We need the front half shell of a toy robot's left forearm. Heights are from the elbow, widths from the forearm's middle (outboard positive), and depths from the joint with the rear half.

The rim to match runs from −14.5 to 10.5 at height −6, −16.5 to 13.5 at −11, −16 to 15 at −20, −15 to 14 at −32, −14 to 11.5 at −42, −12.5 to 10 at −55, and −10 to 8.5 at −59, where the forearm ends. At the top, an elbow link enters: a neck 12 mm wide and 4 mm deep, with a head 6 mm deep that starts 2.9 mm below the forearm's top edge. At the wrist, the fist's tenon has a neck 9 mm wide and 3.4 mm deep, with a wider head inside. Both must be held once the halves close, without other fasteners. Two 2.3 × 8 tapping screws come from the rear half at 0, −18 and 0, −46.

A child may pull 70 N along the arm or push 30 N across the fist, 91 mm from the elbow: 2.7 N·m. The face should look like armour with a dial and a hatch. Make 100,000 a year.

Two neighbours hang in this shell, so its ends do the work. Both end walls are 2.6 mm thick, against 1.2 mm in the plain skin, and the heads of link and tenon sit behind them. Each wall has a notch for the neck, with 0.15 mm of play at the elbow and 0.1 mm at the wrist. A pull then bears on the wall's full thickness, and closing the shell is all the fastening that either joint needs.

The part is ABS, injection moulded and pulled forward. The skin has 1.5° of draft, and the notches open at the rim, so no slide is needed. Two bosses on the middle line take the screws from behind, which leaves the face clean. Their pilot holes run to within about 0.8 mm of the skin's inner face, so that no boss is a solid lump. Still, the bosses' walls are 1.35 mm thick at the tip and about 1.6 mm at the root, more than the skin's 1.2 mm, and can leave shallow sinks in the front. The cavity needs a fine texture there to hide them.

The armour costs no extra pieces: plates raised by 0.8 mm, a hatch sunk by 0.25 mm, panel lines 0.8 mm wide and a 9 mm dial, all formed by the cavity. Left solid, the dial would be 2.7 mm thick in the middle and over 4 mm at its outboard edge, so it would sink and slow the moulding. The 13 mm seat round it would be 2.4 mm thick and the plates 2 mm, so they could sink too. All three therefore have pockets from behind, measured from the skin's inner face: 0.8 mm deep behind the plates and 1.1 mm behind the seat, each ending about 1.3 mm inside the raised edge, and behind the dial a flat-floored one, 7 mm across and 1.5 mm deep in the middle. That leaves 1.2 mm in the plates and the dial's middle and 1.3 mm in the seat, and turns the dial's outboard edge into a step about 1.2 mm thick; the core forms all this without a slide. The dial's rim, 1.5 mm wide, is still about 1.7 mm thick at its root, so the cavity's fine texture should cover the dial too.

The model, in build123d:

```python
"""Left forearm front."""

import math
from bisect import bisect
from functools import cache
from itertools import accumulate
from build123d import *

EX, EY, EZ = Vector(1, 0, 0), Vector(0, 1, 0), Vector(0, 0, 1)
FRONT, BACK = (EX, EZ, -EY), (EX, EZ, EY)
WALL = 1.2
END_WALL = 2.6  # where an elbow link or a fist is trapped
DRAFT = 1.5  # shells
RIB_DRAFT = 0.7  # ribs and windows
BOSS_DRAFT = 1.2
BORE_DRAFT = 0.6
GROOVE_W, GROOVE_DEEP = 0.8, 0.25  # panel lines
RECESS = 0.25  # sunk panels
FAR = 70  # past any skin
LOFT_STEP = 3.5
PILOT_D, PILOT_DEEP, PILOT_MOST, BOSS_D = 1.9, 7.6, 18, 4.6
TUBE_D, WELL_D, CLEAR_D, SEAT = 6.9, 4.9, 2.6, 1.6
SPIGOT_D, SPIGOT_DEEP = 4.9, 1
ELBOW_W = 12
ELBOW_NECK = 4
ELBOW_PLAY = 0.15
FOREARM_TOP, WRIST = -6, -59
LEFT_FOREARM = ((WRIST, -10, 8.5, 9, 9, 3), (-55, -12.5, 10, 11.5, 11.5, 3.2), (-42, -14, 11.5, 13, 13, 3.4), (-32, -15, 14, 14, 14, 3.4),
                (-20, -16, 15, 14.5, 15, 3.4), (-11, -16.5, 13.5, 13.5, 14.5, 3.2), (FOREARM_TOP, -14.5, 10.5, 12, 12.5, 3))
FOREARM_SCREWS = ((0, -18), (0, -46))
FOREARM_PLATES = (((-12, -7.5), (1, -7.5), (2, -16), (-12, -16)),
                  ((3, -17, 2), (11.5, -17, 2), (11.5, -40, 2), (5, -40, 1), (5, -33), (1, -29, 2), (1, -21, 2)))
FOREARM_DIAL, FOREARM_HATCH = (4.5, -25, 9), (-10.5, -3, -53, -37)
FOREARM_DIAL_RIM = 13
FOREARM_RIVET = (-5.5, -51.3)
FOREARM_LINES = ((-13, -1, -21), (-13, -2, -25))  # from x, to x, z
TENON_W = 9
TENON_DEEP = 3.4


def point(frame, a, b, c):
    return frame[0] * a + frame[1] * b + frame[2] * c


def rect(a0, a1, b0, b1, r=0):
    return (a0, b0, r), (a1, b0, r), (a1, b1, r), (a0, b1, r)


def loop(frame, outline, c, grow=0):
    """A wire round corners (a, b, radius) at height c, grown outward by grow."""
    corners = [Vector(p[0], p[1]) for p in outline]
    turn = math.copysign(1, sum(p.cross(q).Z for p, q in zip(corners, corners[1:] + corners[:1])))
    runs = []
    for k, p in enumerate(corners):
        into, on = (p - corners[k - 1]).normalized(), (corners[(k + 1) % len(corners)] - p).normalized()
        bend = math.atan2(into.cross(on).Z, into.dot(on))
        out = (into + on).normalized().cross(EZ) * turn
        p += out * (grow / math.cos(bend / 2))
        r = outline[k][2] if len(outline[k]) > 2 else 0
        if r:
            r = max(r + grow * turn * math.copysign(1, bend), 0.2)
            reach = r * abs(math.tan(bend / 2))
            run = [p - into * reach, p + (on - into).normalized() * (r / math.cos(bend / 2) - r), p + on * reach]
        else:
            run = [p]
        runs.append([point(frame, q.X, q.Y, c) for q in run])
    edges = []
    for run, after in zip(runs, runs[1:] + runs[:1]):
        edges += [Edge.make_three_point_arc(*run)] if len(run) > 1 else []
        edges.append(Edge.make_line(run[-1], after[0]))
    return Wire(edges)


def prism(frame, outline, c0, c1, draft=0, grow=0):
    """The outline at c0, extruded to c1; it narrows on the way by the draft, or widens if that is negative."""
    if not draft:
        return Solid.extrude(Face(loop(frame, outline, c0, grow)), frame[2] * (c1 - c0))
    taper = abs(c1 - c0) * math.tan(math.radians(draft))
    return Solid.make_loft([loop(frame, outline, c0, grow), loop(frame, outline, c1, grow - taper)], ruled=True)


def post(frame, a, b, d, c0, c1, draft=0):
    """A round post, d across at c0, drafted like a prism."""
    base, long = Plane(point(frame, a, b, c0), x_dir=frame[0] * 0.8 + frame[1] * 0.6, z_dir=frame[2] * (c1 - c0)), abs(c1 - c0)
    return Solid.make_cone(d / 2, d / 2 - long * math.tan(math.radians(draft)), long, base) if draft else Solid.make_cylinder(d / 2, long, base)


def turned(origin, axis, profile, start, angle=360):
    """A profile of (radius, length) drawn toward start, and revolved about the axis."""
    return Solid.revolve(Face(Wire.make_polygon([Vector(origin) + start * r + axis * s for r, s, *_ in profile])), angle, Axis(origin, axis))


def slab(frame, c0=0, c1=FAR):
    return prism(frame, rect(-300, 300, -300, 300), c0, c1)


def trimmed(shapes, tool):
    return [s for shape in shapes for s in Compound([shape]).cut(tool).solids()]


def common(shapes, tool):
    return [s for shape in shapes for s in (shape & tool).solids()]


@cache
def slopes(rows):
    rates = [[(q - p) / (b[0] - a[0]) for p, q in zip(a, b)] for a, b in zip(rows, rows[1:])]
    return [rates[0], *([2 * p * q / (p + q) if p * q > 0 else 0 for p, q in zip(a, b)] for a, b in zip(rates, rates[1:])), rates[-1]]


def row_at(rows, b):
    """The sizes at b, on curves through the rows that never overshoot them."""
    b = min(max(b, rows[0][0]), rows[-1][0])
    k = min(bisect([r[0] for r in rows], b), len(rows) - 1) - 1
    h = rows[k + 1][0] - rows[k][0]
    t = (b - rows[k][0]) / h
    return [(1 + 2 * t) * (1 - t) ** 2 * p + t * (1 - t) ** 2 * h * u + t * t * (3 - 2 * t) * q + t * t * (t - 1) * h * v
            for p, q, u, v in zip(rows[k], rows[k + 1], *slopes(rows)[k:k + 2])][1:]


def sunk_row(rows, b, sink, gives):
    """The sizes at b of a surface that lies sink under the skin; gives: how much of it each size takes."""
    near = [(row_at(rows, b + sink * math.sin(t)), sink * math.cos(t)) for t in (k * math.pi / 16 for k in range(-8, 9))]
    return [(max if g * sink > 0 else min)(r[i] + g * deep for r, deep in near) if g else near[8][0][i] for i, g in enumerate(gives)]


def arch(middle, half, high, n, lean, until=math.pi):
    """Points at even steps over a superellipse that stands on c = -1 and leans in by the draft."""
    fine = []
    for t in (until * k / 240 for k in range(241)):
        rise = abs(math.sin(t)) ** (2 / n) if abs(math.sin(t)) > 1e-9 else 0
        fine.append(Vector(middle + (half - min(lean * high, half / 2) * rise) * math.copysign(abs(math.cos(t)) ** (2 / n), math.cos(t)),
                           (high + 1) * rise - 1))
    run = [0, *accumulate((q - p).length for p, q in zip(fine, fine[1:]))]
    spots = [(bisect(run, s := run[-1] * k / 14) - 1, s) for k in range(1, 14)]
    points = [fine[0], *(fine[i] + (fine[i + 1] - fine[i]) * ((s - run[i]) / (run[i + 1] - run[i])) for i, s in spots), fine[-1]]
    last = Vector(-lean, -1) if until == math.pi else fine[-1] - fine[-2]
    return points, [way.normalized() * (run[-1] / 14) for way in (Vector(-lean, 1), last)]


def round_section(a0, a1, high, n, lean):
    return [arch((a0 + a1) / 2, (a1 - a0) / 2, high, n, lean)]


def faced_section(a0, a1, high, crease, n, lean):
    """Round, but for a flat face at a0 that ends in a crease."""
    until = math.pi - math.asin((crease / high) ** (n / 2))
    half = (a1 - a0) / (1 + abs(math.cos(until)) ** (2 / n))
    points, ways = arch(a1 - half, half, high, n, lean, until)
    return [(points, ways), ([points[-1], Vector(points[-1].X - lean * crease, -1)], None)]


def facet_section(base, shoulder, shoulder_high, top, high, lean):
    """A flat top, two slopes and two sides."""
    corners = [Vector(base + 0.2, -4), Vector(shoulder, shoulder_high), Vector(top, high)]
    corners += [Vector(-p.X, p.Y) for p in reversed(corners)]
    return [([p, q], None) for p, q in zip(corners, corners[1:])]


GIVES = {round_section: (1, -1, -1, 0), faced_section: (1, -1, -1, -0.6, 0), facet_section: (-1, -1, -0.35, -0.55, -1)}


@cache
def sculpt(rows, frame_key, sink, section, step):
    frame, gives = [Vector(v) for v in frame_key], GIVES[section]
    first, last = rows[0][0] + sink, rows[-1][0] - sink
    fine = [(b := first + (last - first) * k / 160, *sunk_row(rows, b, sink, gives)) for k in range(161)]
    run = [0, *accumulate(math.hypot(q[0] - p[0], max(abs(v - u) for u, v in zip(p[1:], q[1:]))) for p, q in zip(fine, fine[1:]))]
    count, wires = min(max(round(run[-1] / step), 12), 40), []
    for k in range(count + 1):
        i = min(bisect(run, s := run[-1] * k / count), 160) - 1
        b = fine[i][0] + (fine[i + 1][0] - fine[i][0]) * (s - run[i]) / (run[i + 1] - run[i])
        steep = min(max(math.hypot(1, (fine[i + 1][j] - fine[i][j]) / (fine[i + 1][0] - fine[i][0])) for j in (1, 2)), 2.5)
        tilt = math.tan(math.radians(1)) * (1 - 2 * k / count)  # drafts both ends
        place = lambda p, at=b: point(frame, p.X, at + tilt * p.Y, p.Y)
        runs = section(*sunk_row(rows, b, sink, gives), math.tan(math.radians(DRAFT)) * steep)
        edges = [Edge.make_spline([place(p) for p in points], [place(w, 0) for w in ways], parameters=list(range(len(points))), scale=False)
                 if ways else Edge.make_line(*map(place, points)) for points, ways in runs]
        wires.append(Wire([*edges, Edge.make_line(place(runs[-1][0][-1]), place(runs[0][0][0]))]))
    return Solid.make_loft(wires)


class Skin:
    """One side of a sculpted body, lofted through its rows."""

    def __init__(self, rows, frame, section=round_section, step=LOFT_STEP):
        self.rows, self.frame, self.section, self.step = rows, frame, section, step

    def under(self, sink):
        """All that lies sink or more under the skin; it reaches a little past the parting."""
        return sculpt(self.rows, tuple(tuple(v) for v in self.frame), sink, self.section, self.step)

    def solid(self, sink=0):
        return trimmed([self.under(sink)], slab(self.frame, -9, 0))[0]

    def height(self, a, b):
        if self.section is facet_section:
            _, shoulder, shoulder_high, top, high = row_at(self.rows, b)
            return high - (high - shoulder_high) * max(abs(a) - top, 0) / (shoulder - top)
        points = [p for run, _ in self.section(*row_at(self.rows, b), math.tan(math.radians(DRAFT))) for p in run]
        return next((p.Y + (q.Y - p.Y) * (a - p.X) / (q.X - p.X) for p, q in zip(points, points[1:]) if q.X < a <= p.X), 0)

    def raised(self, outlines, high, draft=0):
        return common([prism(self.frame, outline, 0, FAR, draft, 0.4 * draft) for outline in outlines], self.under(-high))

    def sunk(self, outlines, deep=GROOVE_DEEP):
        return trimmed([prism(self.frame, outline, -0.5, FAR) for outline in outlines], self.under(deep))

    def inside(self, shapes, sink=WALL / 2):
        """Bosses and ribs, ended in the middle of the wall."""
        return trimmed(shapes, slab(self.frame, 0, 2 * FAR).cut(self.under(sink)))

    def ball(self, a, b, r, lift):
        """A ball whose middle lies lift above the skin."""
        normal = Vector(self.height(a - 1, b) - self.height(a + 1, b), self.height(a, b - 1) - self.height(a, b + 1), 2).normalized()
        middle = Vector(a, b, self.height(a, b)) + normal * lift
        return Solid.make_sphere(r, Plane(point(self.frame, *middle), x_dir=point(self.frame, *-normal), z_dir=point(self.frame, *normal.cross(EY))))

    def sites(self, places):
        """(a, b, c) of screw joints: c is where the boss that takes the thread ends."""
        low = lambda a, b: min(self.height(a + u, b + v) for u, v in ((2, 0), (-2, 0), (0, 2), (0, -2)))
        return tuple((a, b, math.floor(low(a, b) - PILOT_DEEP - 1.6)) for a, b in places)

    def long_pilots(self, sites):
        """Pilot holes that core long bosses up to the wall, or as far as a core pin stands."""
        return [pilots(self.frame, [(a, b, c)], min(self.sites([(a, b)])[0][2] + PILOT_DEEP - c, PILOT_MOST))[0] for a, b, c in sites]


def front_and_back(rows, step=LOFT_STEP):
    return (Skin(tuple((b, a0, a1, h, n) for b, a0, a1, h, _, n in rows), FRONT, step=step),
            Skin(tuple((b, a0, a1, h, n) for b, a0, a1, _, h, n in rows), BACK, step=step))


def bosses(frame, sites, to=FAR):
    return [post(frame, a, b, BOSS_D, c, to, -BOSS_DRAFT) for a, b, c in sites]


def pilots(frame, sites, deep=PILOT_DEEP, d=PILOT_D):
    r = d / 2
    profile = [(0, -1), (r + 0.3, -1), (r + 0.3, 0), (r, 0.3), (r - deep * math.tan(math.radians(BORE_DRAFT)), deep), (0, deep)]
    return [turned(point(frame, a, b, c), frame[2], profile, frame[0]) for a, b, c in sites]


def tubes(frame, sites, to=-FAR):
    """In the other half: the tubes that meet those bosses."""
    return [post(frame, a, b, TUBE_D, c + SPIGOT_DEEP, to, -1) for a, b, c in sites]


def wells(frame, sites):
    return [post(frame, a, b, WELL_D, c - SEAT, -FAR, -1) for a, b, c in sites]


def spigots(frame, sites):
    """The recess that centres each boss, and the hole for its screw."""
    profile = [(0, -SEAT - 1), (CLEAR_D / 2, -SEAT - 1), (CLEAR_D / 2, 0), (SPIGOT_D / 2 - 0.05, 0), (SPIGOT_D / 2 + 0.15, SPIGOT_DEEP + 0.2),
               (0, SPIGOT_DEEP + 0.2)]
    return [turned(point(frame, a, b, c), frame[2], profile, frame[0]) for a, b, c in sites]


def disc(a, b, d):
    """A round outline."""
    return rect(a - d / 2, a + d / 2, b - d / 2, b + d / 2, d / 2 - 0.1)


LEFT_FOREARM_SKINS = front_and_back(LEFT_FOREARM)
LEFT_FOREARM_SITES = LEFT_FOREARM_SKINS[0].sites(FOREARM_SCREWS)


def notch(frame, half, b0, b1, deep, at=0):
    """A drafted notch in the rim."""
    return prism(frame, rect(at - half, at + half, b0, b1), deep, -1, -RIB_DRAFT)


def hollow(skin, ends, wall=WALL):
    """The room inside a half shell; the walls at the heights in ends are END_WALL thick."""
    room = skin.under(wall)
    for z in ends:
        room = room.cut(prism(skin.frame, rect(-FAR, FAR, z - END_WALL, z + END_WALL), -2, 30, -1))
    return room


def panel_pockets(skin, ends, outlines, deep):
    """Core raised panels from behind, so far past the skin's inner face; they keep a wall along their edges and spare the end walls."""
    return common([prism(skin.frame, outline, 5, 20, RIB_DRAFT, -WALL) for outline in outlines], hollow(skin, ends, WALL - deep))


def forearm_notches(frame):
    return [notch(frame, ELBOW_W / 2 + ELBOW_PLAY, FOREARM_TOP - 4, FOREARM_TOP + 2, ELBOW_NECK + ELBOW_PLAY),
            notch(frame, TENON_W / 2 + 0.1, WRIST - 2, WRIST + 4, TENON_DEEP + 0.1)]


def lines(rows):
    return [rect(x0, x1, z - GROOVE_W / 2, z + GROOVE_W / 2) for x0, x1, z in rows]


def closed_half(blank, skin, sites, notches, ends=()):
    """A front half hollowed and given its bosses, or a back half with its screw wells."""
    with BuildPart() as half:
        add(blank)
        add(hollow(skin, ends), mode=Mode.SUBTRACT)
        if skin.frame is FRONT:
            add(skin.inside(bosses(FRONT, sites), WALL - 0.4))
            add([*skin.long_pilots(sites), *notches], mode=Mode.SUBTRACT)
        else:
            add(skin.inside(tubes(FRONT, sites)))
            add([*wells(FRONT, sites), *notches], mode=Mode.SUBTRACT)
            add(spigots(FRONT, sites), mode=Mode.SUBTRACT)
    return half.part


skin, (x, z, d), (x0, x1, z0, z1) = LEFT_FOREARM_SKINS[0], FOREARM_DIAL, FOREARM_HATCH
with BuildPart() as blank:
    add(skin.solid())
    add(skin.sunk([rect(x0, x1, z0, z1, 0.8)], RECESS), mode=Mode.SUBTRACT)
    add(skin.sunk(lines(FOREARM_LINES) + lines([(-9, 8, WRIST + 4)])), mode=Mode.SUBTRACT)
    add(skin.raised(FOREARM_PLATES, 0.8))
    add(skin.raised([rect(x0 + 1.5, x1 - 1.5, z0 + 3.5, z1 - 3.5, 0.8), rect(x0 + 1.5, x1 - 1.5, z1 - 2.4, z1 - 1.2)], 0.2))
    add([*skin.raised([disc(x, z, FOREARM_DIAL_RIM)], 1.2), skin.ball(*FOREARM_RIVET, 1.6, -1.1)])
    add(post(FRONT, x, z, d, skin.height(x, z) + 2.1, 8, -5))
    add(post(FRONT, x, z, d - 3, skin.height(x, z) + 1.5, 30), mode=Mode.SUBTRACT)

ends = WRIST, FOREARM_TOP
pockets = [*panel_pockets(skin, ends, FOREARM_PLATES, 0.8), *panel_pockets(skin, ends, [disc(x, z, FOREARM_DIAL_RIM)], 1.1),
           post(FRONT, x, z, d - 2, skin.height(x, z) + 0.3, 8, -RIB_DRAFT)]  # behind the plates, the dial's seat and the dial
result = closed_half(blank.part, skin, LEFT_FOREARM_SITES, [*forearm_notches(FRONT), *pockets], ends)
```
